- Hangs a small obstacle radar behind a drone's rear frame beam.
- Datum: the centre of the beam's upright rear face; x across, y aft, z up.
- Beam: 60 mm high, with four M5 threads at x = ±24, z = ±16 mm.
- Radar: 120 g, 50 mm wide, 44 deep and 47 high. Its body slants 15° aft from the top down, so its middle lies at y = 59. Its flat top lies level at z = -33, with two M4 threads at x = ±16, y = 53. Nothing may stand below that top.
- Load: the craft flying empty at full thrust, 4 times gravity, so about 4.7 N on the radar. The beam also passes on the rotors' vibration.
- Spray mist and washing.
- 400 a year, one to a craft.

One upright face and one level face, at right angles: a sheet with a single bend joins them. At 400 a year it needs no tool of its own, only a laser and a press brake. I choose 5052-H32, which bends without cracking and stands up to wet chemicals.

Strength hardly counts. With 4.7 N about 59 mm out, a 66 mm wide sheet 2.5 mm thick sees 4 MPa. The thickness is there for stiffness, so that the radar doesn't nod as the frame shakes.

The upright leg reaches 25 mm above the datum, which leaves metal over the upper screws. The bend has a 3 mm inside radius and begins at z = -27.5, almost 9 mm below the lower holes, so they stay round. The shelf then runs aft over the radar, as far as the back edge of its top, and the radar screws up against it. The corners are rounded to 6 mm.

The part in CadQuery (millimetres):

```python
"""Radar bracket. The origin is the brief's datum, but here x runs down, y across and z aft."""

import cadquery as cq

FRONT = -1
REAR = 1
BOTH = (-1, 1)
ARM_Z = {FRONT: 560, REAR: 493}  # heights of the front and rear cross beams' centre lines in the craft
BEAM_W = 30
CROSS_Y = {FRONT: -275, REAR: 290}
CROSS_SCREWS = [(x, z) for x in (-24, 24) for z in (-16, 16)]
SHEET_T, SHEET_R = 2.5, 3
REAR_RADAR_BOX = (50, 44, 47)
REAR_RADAR_AT = (358, 460)
CLEAR = {3: 3.4, 4: 4.5, 5: 5.5, 6: 6.6, 8: 9}

CORNER = SHEET_R + SHEET_T  # from a right-angled bend's start to the outer face of its flange
RADAR_SCREWS, RADAR_HALF, RADAR_TOP = 16, 33, 25

drop = ARM_Z[REAR] - REAR_RADAR_AT[1]  # outer face of the flange
holes = REAR_RADAR_AT[0] - CROSS_Y[REAR] - BEAM_W / 2
end = holes + REAR_RADAR_BOX[1] / 2

sheet = (
    cq.Workplane("XZ", origin=(0, RADAR_HALF, 0))
    .moveTo(-RADAR_TOP, 0)
    .lineTo(drop - CORNER, 0)
    .tangentArcPoint((drop, CORNER), relative=False)
    .lineTo(drop, end)
    .lineTo(drop - SHEET_T, end)
    .lineTo(drop - SHEET_T, CORNER)
    .tangentArcPoint((drop - CORNER, SHEET_T), relative=False)
    .lineTo(-RADAR_TOP, SHEET_T)
    .close()
    .extrude(2 * RADAR_HALF)
)

# rounded corners at both ends of the sheet
sheet = sheet.edges("|Z and <X").fillet(6)
sheet = sheet.edges("|X and >Z").fillet(6)

# screws into the cross beam
sheet = (
    sheet.copyWorkplane(cq.Workplane("XY"))
    .pushPoints([(z, x) for x, z in CROSS_SCREWS])
    .circle(CLEAR[5] / 2)
    .cutThruAll()
)

# screws into the radar
sheet = (
    sheet.copyWorkplane(cq.Workplane("YZ"))
    .pushPoints([(way * RADAR_SCREWS, holes) for way in BOTH])
    .circle(CLEAR[4] / 2)
    .cutThruAll()
)

result = sheet
```
